- Joins a motor's housing to the stage ahead, carries the holding brake and lets cooling air out.
- Datum: front face and axis; x across, y up, z rearward.
- Stage, at z 0: register Ø180.08, 4.1 deep, with a sealing ring at radius 86.5; Ø5 dowel at (58, -84).
- Housing, at z 42: bore Ø168; dowel at (38.5, -88.6); sealed joint; outline 190 square, corners bevelled 19.
- Brake: seat at z 6, pilot Ø71.96, flange Ø150, six M6 on radius 69 from 30°; 80 Nm. Its 6 mm plug passes at radius 70, 108°.
- Four Ø8 rods on Ø215 at 45°, up to 19 kN each.
- Air arrives along the housing's four corners and must leave sideways here.
- Shaft passing through: Ø56.
- 400 a year.

This shape of cone, pockets and ribs suits a casting. At 400 a year it is sand cast in A356, with 2 mm left on the turned faces. Only the brake's recess is not cast: it is turned out of the raw front, 8 mm deep.

Behind the flange the body falls back as a cone, from z 18 at the corners to z 37 at radius 94. That leaves 24 mm in front of the housing at each corner, where the air turns outward. A bridge in the middle of each side still reaches the housing. The flange is 17 thick over the hollow corners, and a rib on each side of every rod ties it to the neck.

The brake's wall is 6 mm, backed by six ribs in line with the screws, so the M6 threads get 10 mm of hold. 80 Nm puts 80 / 0.069 / 6 = 190 N on each. A 12 mm hole passes the plug. The spigots are Ø179.96 and Ø167.88. A groove 1.5 deep at radius 91 takes a 2 mm O-ring toward the housing.

The part in FreeCAD (millimetres):

```python
"""Front shield. Carries the brake on its front, and throws the cooling air outward."""

import math
import FreeCAD as App
import Part
from FreeCAD import Vector

SIDE = 190
BEVEL = 19
BLEND = 13.5
SPIGOT_D, SPIGOT_H = 180, 4  # IM B5 flange FF215
BOLT_R = 107.5
CORNERS = (45, 135, 225, 315)
SIXTHS = (30, 90, 150, 210, 270, 330)
STOCK = 2  # left on castings for machining
DRAFT, POCKET_DRAFT = 1, 1.5
LEAD_IN = 0.8
PLAY, SPIGOT_PLAY = 0.04, 0.12  # off the diameter of the front and the rear spigot
CLEAR = {2.5: 2.9, 3: 3.4, 4: 4.5, 5: 5.5, 6: 6.6, 8: 9}
PITCH = {2.5: 0.45, 3: 0.5, 4: 0.7, 5: 0.8, 6: 1, 8: 1.25, 12: 1.75}
GROOVE_W = 2.7
GROOVE_DEPTH = 1.5
DOWEL_D = 5
DOWEL_IN = 9
DOWEL_SEAT, DOWEL_PILOT = (DOWEL_D, DOWEL_IN + 1), (DOWEL_D - 0.2, DOWEL_IN + 2)  # reamed and drilled: diameter, depth
DOWEL_AT, STAGE_DOWEL_AT = (38.5, -88.6), (58, -84)  # outside the O-rings
SPIGOT_BORE_R = 82
SHIELD_L, SHIELD_CORNER_T, SHIELD_CONE_END, NECK_R, BRIDGE_W = 42, 18, 37, 94, 16
SHIELD_FLANGE_T, SKIRT_WALL, CORNER_RIB, CORNER_RIB_AT = 17, 3.5, 4, 13
SHIELD_WALL, SHIELD_HUB_R, SHIELD_HUB_X, SHIELD_ROOM_R, SHIELD_RIB = 12, 46, 24, 79, 14
SHIELD_SPIGOT_H, SHIELD_RING_R = 4, 91
DOWEL_BOSS_D, DOWEL_BOSS_X = 11.6, 28
BRAKE_LEAD_R, BRAKE_LEAD_D = 70, 12  # the brake's plug passes this hole
ROD_D = 8
BRAKE_X = 6
BRAKE_PILOT_D = 72
BRAKE_SCREW_R = 69
HOUSING_FRONT_BORE = 168
PAD_W = 90
DUCT_ANGLE = 108

ORIGIN, AXIS = Vector(0, 0, 0), Vector(0, 0, 1)


def polar(r, angle):
    return r * math.cos(math.radians(angle)), r * math.sin(math.radians(angle))


def circle_of(r, angles):
    return [polar(r, a) for a in angles]


def slope(length, angle=DRAFT):
    return length * math.tan(math.radians(angle))


def outline(arcs, z):
    """A closed wire through arcs (x, y, r, start, end), with lines across the gaps."""
    runs = []
    for x, y, r, start, end in arcs:
        runs.append([Vector(x, y, z) + Vector(*polar(r, a), 0) for a in (start, (start + end) / 2, end)])
    edges = []
    for run, following in zip(runs, runs[1:] + runs[:1]):
        edges.append(Part.Arc(*run).toShape())
        if run[2].distanceToPoint(following[0]) > 1e-6:
            edges.append(Part.LineSegment(run[2], following[0]).toShape())
    return Part.Wire(edges)


# centre of the blend between a side and its bevel
BLEND_FAR, BLEND_NEAR = SIDE / 2 - BLEND, SIDE / 2 - BEVEL - slope(BLEND, 22.5)


def square(grow=0.0, z=0.0):
    """The motor's bevelled square, larger all round by grow."""
    far, near = BLEND_FAR, BLEND_NEAR
    centres = [(far, near), (near, far), (-near, far), (-far, near), (-far, -near), (-near, -far), (near, -far), (far, -near)]
    return outline([(x, y, BLEND + grow, 45 * i, 45 * i + 45) for i, (x, y) in enumerate(centres)], z)


def turned(points):
    """The solid turned about Z by a half section through (r, z) points."""
    corners = [Vector(r, 0, z) for r, z in points]
    return Part.Face(Part.makePolygon(corners + corners[:1])).revolve(ORIGIN, AXIS, 360)


def beyond(contour, z):
    """All that lies between a turned contour and the plane z, to cut away."""
    return turned([*contour, (contour[-1][0], z), (contour[0][0], z)])


def groove(r, z):
    bottom = Vector(0, 0, z - GROOVE_DEPTH)
    outer = Part.makeCylinder(r + GROOVE_W / 2, GROOVE_DEPTH, bottom)
    return outer.cut(Part.makeCylinder(r - GROOVE_W / 2, GROOVE_DEPTH, bottom))


def facing_front(shape, x, y, z):
    """A hole made downward, turned over to enter the front at (x, y, z)."""
    return shape.transformed(App.Placement(Vector(x, y, z), App.Rotation(Vector(1, 0, 0), 180)).toMatrix())


def tap_depths(d, engaged):
    """How deep the tap and the full drill go for a screw that reaches so far in."""
    return engaged + 1.6 * PITCH[d], engaged + 3.3 * PITCH[d]


def tapped(d, engaged):
    """A blind tapped hole from z = 0 downward, with the drill's point."""
    thread, drilled = tap_depths(d, engaged)
    core = (d - PITCH[d]) / 2
    return turned([(0, 1), (d / 2, 1), (d / 2, -thread), (core, -thread), (core, -drilled), (0, -drilled - slope(core, 20))])


def drilled_hole(d, depth):
    """A blind hole from z = 0 downward, with the drill's point."""
    return turned([(0, 1), (d / 2, 1), (d / 2, -depth), (0, -depth - slope(d / 2, 20))])


def dowel_seat():
    d, depth = DOWEL_SEAT
    return drilled_hole(*DOWEL_PILOT).fuse(Part.makeCylinder(d / 2, depth, Vector(0, 0, -depth)))


def room_pocket(inner, outer, rib, z, shrink=0.0):
    """One of six cast pockets between a hub and its wall, smaller all round by shrink."""
    r = 4
    far, near = outer - r, inner + r
    a = 30 - math.degrees(math.asin((rib / 2 + r) / far))
    b = 30 - math.degrees(math.asin((rib / 2 + r) / near))
    return outline([
        (0, 0, outer - shrink, -a, a),
        (*polar(far, a), r - shrink, a, 120),
        (*polar(near, b), r - shrink, 120, 180 + b),
        (0, 0, inner + shrink, b, -b),
        (*polar(near, -b), r - shrink, 180 - b, 240),
        (*polar(far, -a), r - shrink, 240, 360 - a),
    ], z)


def corner_pocket(z, shrink=0.0):
    """The opening in a corner behind the flange, smaller all round by shrink."""
    r, neck = 3, NECK_R + 0.6
    side, pad = SIDE / 2 - SKIRT_WALL - r, PAD_W / 2 + r
    along = math.sqrt((neck + r) ** 2 - pad ** 2)
    a = math.degrees(math.atan2(pad, along))
    blend = BLEND - SKIRT_WALL - shrink
    return outline([
        (side, pad, r - shrink, 270, 360),
        (BLEND_FAR, BLEND_NEAR, blend, 0, 45),
        (BLEND_NEAR, BLEND_FAR, blend, 45, 90),
        (pad, side, r - shrink, 90, 180),
        (pad, along, r - shrink, 180, 270 - a),
        (0, 0, neck + shrink, 90 - a, a),
        (along, pad, r - shrink, 180 + a, 270),
    ], z)


def slot(length, width, z, shrink=0.0):
    x, r = (length - width) / 2, width / 2 - shrink
    return outline([(x, 0, r, -90, 90), (-x, 0, r, 90, 270)], z)


def drafted(start, end):
    """The solid between an outline and the narrower one at its far end."""
    return Part.makeLoft([start, end], True, True)


def flange_face(z, spigot_d):
    """The turned outside of a B5 flange whose face lies at z."""
    r = spigot_d / 2
    return [(r - LEAD_IN, z - SPIGOT_H), (r, z - SPIGOT_H + LEAD_IN), (r, z), (130, z)]


SHIELD_FRONT = flange_face(0, SPIGOT_D - PLAY)
SHIELD_FRONT_BORE = [(SPIGOT_BORE_R, -SPIGOT_H), (SPIGOT_BORE_R, BRAKE_X), (BRAKE_PILOT_D / 2 + 0.5, BRAKE_X), (BRAKE_PILOT_D / 2, BRAKE_X + 0.5), (BRAKE_PILOT_D / 2, SHIELD_HUB_X + 1)]
SHIELD_END = SHIELD_L + SHIELD_SPIGOT_H
SHIELD_SPIGOT_R = (HOUSING_FRONT_BORE - SPIGOT_PLAY) / 2
SHIELD_REAR = [(SHIELD_SPIGOT_R - LEAD_IN, SHIELD_END), (SHIELD_SPIGOT_R, SHIELD_END - LEAD_IN), (SHIELD_SPIGOT_R, SHIELD_L), (106, SHIELD_L)]
BRAKE_SCREW_IN = 10


def front_shield_casting():
    top, end, bore = -STOCK, SHIELD_L + STOCK, BRAKE_PILOT_D / 2 - STOCK - 1
    corner_r = (SIDE - BEVEL) / math.sqrt(2)
    fall = (SHIELD_CONE_END - SHIELD_CORNER_T) / (corner_r - NECK_R)
    casting = drafted(square(0.3, top), square(0.3 - slope(end - top), end))

    # the cone behind the flange throws the cooling air outward; a bridge crosses it in the middle of each side
    cone = turned([(0, top), (130, top), (130, SHIELD_CORNER_T - fall * (130 - corner_r)), (NECK_R + 0.2, SHIELD_CONE_END), (NECK_R, end), (0, end)])
    length, foot = SIDE + 10, BRIDGE_W / 2 + 1
    head = foot - slope(end - SHIELD_CORNER_T, 2)
    section = [Vector(-length / 2, y, z) for y, z in ((-foot, SHIELD_CORNER_T), (foot, SHIELD_CORNER_T), (head, end), (-head, end))]
    bridge = Part.Face(Part.makePolygon(section + section[:1])).extrude(Vector(length, 0, 0))
    casting = casting.common(cone.multiFuse([bridge, bridge.rotated(ORIGIN, AXIS, 90)]).removeSplitter())

    # each corner is open behind the flange, with a rib on both sides of the rod
    pocket = drafted(corner_pocket(end), corner_pocket(SHIELD_FLANGE_T, slope(end - SHIELD_FLANGE_T)))
    casting = casting.cut([pocket.rotated(ORIGIN, AXIS, a) for a in (0, 90, 180, 270)])

    added = []
    rib_h = SHIELD_CONE_END - SHIELD_FLANGE_T - 4
    rib_size = 4 * CORNER_RIB, CORNER_RIB + 1
    rib = drafted(slot(*rib_size, SHIELD_FLANGE_T), slot(*rib_size, SHIELD_FLANGE_T + rib_h, slope(rib_h, POCKET_DRAFT)))
    for angle in CORNERS:
        for y in (CORNER_RIB_AT, -CORNER_RIB_AT):
            added.append(rib.translated(Vector(NECK_R, y, 0)).rotated(ORIGIN, AXIS, angle))

    boss_at, boss_h = Vector(*DOWEL_AT, DOWEL_BOSS_X), end - DOWEL_BOSS_X
    boss = Part.makeCone(DOWEL_BOSS_D / 2, DOWEL_BOSS_D / 2 - slope(boss_h), boss_h, boss_at)
    added.append(boss.rotated(boss_at, AXIS, 90))  # its seam lies inside the neck

    added.append(turned([(SPIGOT_BORE_R - STOCK - 0.2, top), (SPIGOT_BORE_R - STOCK, top - SPIGOT_H), (SPIGOT_D / 2 + STOCK, top - SPIGOT_H), (SPIGOT_D / 2 + STOCK + 0.2, top)]))
    spigot_r = SHIELD_SPIGOT_R + STOCK
    added.append(Part.makeCone(spigot_r, spigot_r - slope(SHIELD_SPIGOT_H, 2), SHIELD_SPIGOT_H, Vector(0, 0, end)))
    casting = casting.multiFuse(added).removeSplitter()

    casting = casting.cut(turned([(0, top), (bore, top), (bore + 1, SHIELD_HUB_X), (SHIELD_ROOM_R - 0.6, SHIELD_HUB_X), (SHIELD_ROOM_R + 0.1, SHIELD_END + STOCK), (0, SHIELD_END + STOCK)]))
    room = SHIELD_HUB_R, SHIELD_ROOM_R - 1.5, SHIELD_RIB
    pocket = drafted(room_pocket(*room, SHIELD_HUB_X), room_pocket(*room, SHIELD_WALL, slope(SHIELD_HUB_X - SHIELD_WALL, POCKET_DRAFT)))
    return casting.cut([pocket.rotated(ORIGIN, AXIS, a - 30) for a in SIXTHS])


shield = front_shield_casting()
shield = shield.cut(beyond([(0, SHIELD_HUB_X + 1), *SHIELD_FRONT_BORE[::-1], *SHIELD_FRONT], -20))
shield = shield.cut(beyond([(0, SHIELD_END), *SHIELD_REAR], 70))
shield = shield.cut(groove(SHIELD_RING_R, SHIELD_L))

holes = [Part.makeCylinder(CLEAR[ROD_D] / 2, 100, Vector(x, y, -20)) for x, y in circle_of(BOLT_R, CORNERS)]
holes.append(dowel_seat().translated(Vector(*DOWEL_AT, SHIELD_L)))
holes.append(facing_front(dowel_seat(), *STAGE_DOWEL_AT, 0))
for x, y in circle_of(BRAKE_SCREW_R, SIXTHS):
    holes.append(facing_front(tapped(6, BRAKE_SCREW_IN), x, y, BRAKE_X))
lead_at = Vector(*polar(BRAKE_LEAD_R, DUCT_ANGLE), BRAKE_X)
lead = Part.makeCylinder(BRAKE_LEAD_D / 2, SHIELD_WALL - BRAKE_X + 1, lead_at)
holes.append(lead.fuse(Part.makeCone(BRAKE_LEAD_D / 2 + LEAD_IN, BRAKE_LEAD_D / 2, LEAD_IN, lead_at)))
shield = shield.cut(holes)

result = shield.removeSplitter()
Part.show(result)
```
